A robot's drawer cabinet needs a wall on each side, 300 a year, as light as is sensible. x runs forward from the robot's centre, z up from the ground. Outside the wall, 20 mm slotted uprights stand at x ±100, from a floor plate at z 212 to a top plate at 849.5. Two 4 mm shelves, tops at z 382.5 and 617.5, weigh up to 20 kg each with their drawers, whose middle lies at x 11 when shut and which open forward by 245 mm. They end in tabs 12 mm long, centred at x −123 and 146, and take M5 screws into the uprights 19 mm below their tops. Cover ribs take 4.2 mm screws from inside at (±64, 450), (±64, 720) and (136, 550); rails take M4 at x 154, z 460, 560, 680 and 780. One wall carries a circuit board outside (M3 at x ±65, z 525 and 651), the other a motor driver (M4 at x ±74, z 515 and 575). Cables pass beneath, up to z 343.

The wall mainly locates things, so I keep it flat: one laser cut, no folds. In 3 mm aluminium it weighs 1.2 kg, where steel would weigh 3.6 kg.

Slots take the shelves' tabs and so set their height without measuring. They are 0.25 mm larger all round than the tabs. With 200 N a shelf and its drawer shut, each of its four tabs bears 50 N on 12 by 3 mm, or 1.4 MPa. An open drawer brings its load ahead of the front tabs. Even with all 200 N at x 256, each front tab bears 200 × 379 / 269 / 2 = 141 N, or 3.9 MPa, which is still little for aluminium. Each back tab then pushes up with 41 N, against the top of its slot. The M5 screws only have to pull everything against the uprights, with a third pair at z 835 to hold the top.

The main sheet starts at z 352, above the cables. Two legs, 20 mm wide and in line with the uprights, carry it down to the floor plate. It stops 1 mm below the top plate, so that the uprights set that height.

Both walls have the holes for board and driver, which makes them one part for either side. Rails, board and driver screw into threads in the sheet. Powder coating covers what shows behind an open drawer.

The model, in build123d:

```python
"""Side wall. It stands on the floor plate by two legs. The robot's left wall carries the circuit board outside, and its right wall the motor driver."""

from build123d import *

SKIRT_TOP = 158
RING_H = 12
SLOT_H = 30
SHELL_Z = SKIRT_TOP + 2 * RING_H + SLOT_H
PANEL_NOSE = (149, 550)
DRIVER_Z = 545
DRIVER_HOLES = [(x, y) for x in (-30, 30) for y in (-74, 74)]
BOARD_EDGE = 5
POWER_BOARD_Z, POWER_BOARD_SIZE = 588, (136, 140)
SHELF_Z = 382.5
DRAWER_PITCH = 235
SHELF_T = 4
BRIDGE_TOP = SHELF_Z + 2 * DRAWER_PITCH + 1
BRIDGE_Z = BRIDGE_TOP - SHELF_T
WALL_T = 3
WALL_Z = 352
WALL_TOP = BRIDGE_Z - 1
WALL_BACK = -135
WALL_FRONT = 160
WALL_SCREW_Z = 835
SHELF_TABS = ((-129, -117), (140, 152))
TAB_PLAY = 0.25
UPRIGHT = 20
UPRIGHT_X = 100
SHELF_SCREW_Z = -19
RIB_ZS = (450, 720)
RIB_PITCH = 128
NOSE_RIB_X = 136
JAMB_ZS = (510, 730)
JAMB_SCREW_X = 154
JAMB_PITCH = 100
CLEAR = {3: 3.4, 4: 4.5, 5: 5.5, 6: 6.6, 8: 9}  # clearance holes
SIDES = (-1, 1)


def grid(length, width, x=0.0, y=0.0):
    return [(x + a * length / 2, y + b * width / 2) for a in SIDES for b in SIDES]


def shifted(points, x=0.0, y=0.0):
    return [(a + x, b + y) for a, b in points]


def board_holes(size, x=0.0):
    return grid(size[0] - 2 * BOARD_EDGE, size[1] - 2 * BOARD_EDGE, x)


UNIT_HOLES = [([(y, z + x) for x, y in holes], d) for holes, z, d in ((board_holes(POWER_BOARD_SIZE), POWER_BOARD_Z, 3), (DRIVER_HOLES, DRIVER_Z, 4))]
RIB_HOLES = [(side * RIB_PITCH / 2, z) for z in RIB_ZS for side in SIDES] + [(NOSE_RIB_X, PANEL_NOSE[1])]
JAMB_HOLES = [(JAMB_SCREW_X, side * JAMB_PITCH / 2) for side in SIDES]


def between(a0, a1, b0, b1):
    """A rectangle by its edges."""
    with BuildSketch() as outline:
        with Locations(((a0 + a1) / 2, (b0 + b1) / 2)):
            Rectangle(abs(a1 - a0), abs(b1 - b0))
    return outline.sketch


WALL_HOLES = [(side * UPRIGHT_X, z) for z in (SHELF_Z + SHELF_SCREW_Z, SHELF_Z + DRAWER_PITCH + SHELF_SCREW_Z, WALL_SCREW_Z) for side in SIDES]

with BuildPart() as wall:
    with BuildSketch(Plane.XZ) as outline:
        add(between(WALL_BACK, WALL_FRONT, WALL_Z, WALL_TOP))
        with Locations(*[(side * UPRIGHT_X, (SHELL_Z + WALL_Z) / 2) for side in SIDES]):
            Rectangle(UPRIGHT, WALL_Z - SHELL_Z)
        fillet(outline.vertices(), 3)
        for back, front in SHELF_TABS:
            for top in (SHELF_Z, SHELF_Z + DRAWER_PITCH):
                add(between(back - TAB_PLAY, front + TAB_PLAY, top - SHELF_T - TAB_PLAY, top + TAB_PLAY), mode=Mode.SUBTRACT)
        for holes, d in ((WALL_HOLES, CLEAR[5]), (RIB_HOLES, CLEAR[4]), ([hole for z in JAMB_ZS for hole in shifted(JAMB_HOLES, 0, z)], 4), *UNIT_HOLES):
            with Locations(*holes):
                Circle(d / 2, mode=Mode.SUBTRACT)
    extrude(amount=WALL_T / 2, both=True)

result = wall.part
```
